- The arm carries an ice gripper's toothed crown under a walking stick's tip, and swings it half a turn to stow it. It must lock by its own spring.
- Datum: middle of the pivot axis, arm down.
- Bracket: a pocket on each side, 3.1 mm high, with its outer wall 14 mm from centre and a retaining lip whose edge is 10.6 mm from centre. Pockets reach 25.5 mm down and 12 mm up. A 4 mm opening in each outer wall passes the pivot.
- Knobs: tapped M3, 8 mm deep, inner ends 25.5 mm from centre. Pinching them releases the arm, with no more than 30 N.
- Crown: a cup whose plate has its underside 79 mm down and its centre 18.5 mm toward the shaft. Inside corner: 1.5 mm radius, 14.3 mm from the cup's centre. Three tabs fold over whatever lies there, at the side farthest from the pivot and 72° either way. A 10 mm prong stands at the near side.
- Snags of 50 N; salt slush.
- 60,000 a year.

Pivot, spring and carrier can all be one piece of wire. I use 3 mm hard-drawn 301, which fills the pockets with 0.1 mm to spare. Thicker wire soon breaks the 30 N limit, as stiffness goes with the fourth power: 3.5 mm would be 1.85 times as stiff.

Each end is a stub on the pivot axis, threaded M3 for 7 mm. A bend of 3.5 mm radius turns it into a leg 11.8 mm from centre, straight as far as 26.6 mm from the pivot so that it lies fully in either pocket. The shape is drawn as it sits in the bracket. The bender sets each leg 7° wider, so that it presses outward with an estimated 12 N.

The legs then draw in to 8 mm from centre, to pass either side of the prong. They turn square into a loop of 11.5 mm radius, which lies in the cup's corner at the farthest tab.

A CNC bender makes it from coil. Stress relief follows, as the legs see up to 775 MPa at release.

CAD program (CadQuery, mm):

```python
"""Arm."""

from math import acos, atan2, cos, hypot, sin, sqrt, tan
import cadquery as cq

BRACKET_W, BRACKET_T = 31, 1.5
HEM_GAP = 3.1  # least width of an open hem, wider than the wire so that a leg can't jam in it
OPENING = 4
WIRE, WIRE_CHAMFER = 3, 0.4
STUB_X = 32.5
STUB_R, LEG_R, KNEE_R = 3.5, 30, 4
SEAT_Y = -28  # so far the legs run parallel, and lie in their hems from end to end
KINK_X, KINK_Y = 9.8, -50
KNEE_X, KNEE_Y, KNEE_Z = 8, -80.5, 2.5
LOOP_R = 11.5
TOE_X, TOE_Y = 8.3, -69  # slight outward bend that carries the preload
CROWN_Z = -18.5
CROWN_D = 31
CROWN_T = 1.2
LOOP_PLAY = 0.02  # the loop is seated in the cup's corner at the middle tab
HEM_R = HEM_GAP / 2
HEM_X = BRACKET_W / 2 - BRACKET_T - HEM_R
LEG_X = HEM_X + HEM_R - STUB_R + sqrt((STUB_R - WIRE / 2) ** 2 - (STUB_R - OPENING / 2) ** 2)
CUP_R = WIRE / 2
PLATE_R = CROWN_D / 2 - CROWN_T - CUP_R
LOOP_DROP = PLATE_R - LOOP_R - LOOP_PLAY
LOOP_Z = CROWN_Z - LOOP_DROP


def arm_line():
    """Middle line of the wire: stub, seat, kink, toe and knee on each side, and the loop between them."""
    rise = KNEE_Z - LOOP_Z
    tangent = atan2(rise, KNEE_X) - acos(LOOP_R / hypot(KNEE_X, rise))
    loop = cq.Vector(LOOP_R * cos(tangent), KNEE_Y, LOOP_Z + LOOP_R * sin(tangent))
    toe = cq.Vector(TOE_X, TOE_Y, KNEE_Z * (TOE_Y - KINK_Y) / (KNEE_Y - KINK_Y))
    start = cq.Vector(STUB_X, 0, 0)
    corners = [
        cq.Vector(LEG_X, 0, 0),
        cq.Vector(LEG_X, SEAT_Y, 0),
        cq.Vector(KINK_X, KINK_Y, 0),
        toe,
        cq.Vector(KNEE_X, KNEE_Y, KNEE_Z),
        loop,
    ]
    leg = []
    for corner, after, radius in zip(corners, corners[1:], (STUB_R, LEG_R, LEG_R, LEG_R, KNEE_R)):
        way_in, way_out = (corner - start).normalized(), (after - corner).normalized()
        reach = radius * tan(way_in.getAngle(way_out) / 2)
        bend_start, bend_end = corner - way_in * reach, corner + way_out * reach
        leg.append(cq.Edge.makeLine(start, bend_start))
        leg.append(cq.Edge.makeTangentArc(bend_start, way_in, bend_end))
        start = bend_end
    leg.append(cq.Edge.makeLine(start, loop))
    bottom = cq.Vector(0, KNEE_Y, LOOP_Z - LOOP_R)
    arc = cq.Edge.makeThreePointArc(loop, bottom, cq.Vector(-loop.x, loop.y, loop.z))
    return cq.Wire.assembleEdges(leg + [arc] + [edge.mirror("YZ") for edge in reversed(leg)])


result = (
    cq.Workplane("ZY", origin=(STUB_X, 0, 0))
    .circle(WIRE / 2)
    .sweep(arm_line(), transition="transformed")
    .faces("%PLANE")
    .edges()
    .chamfer(WIRE_CHAMFER)
)
```
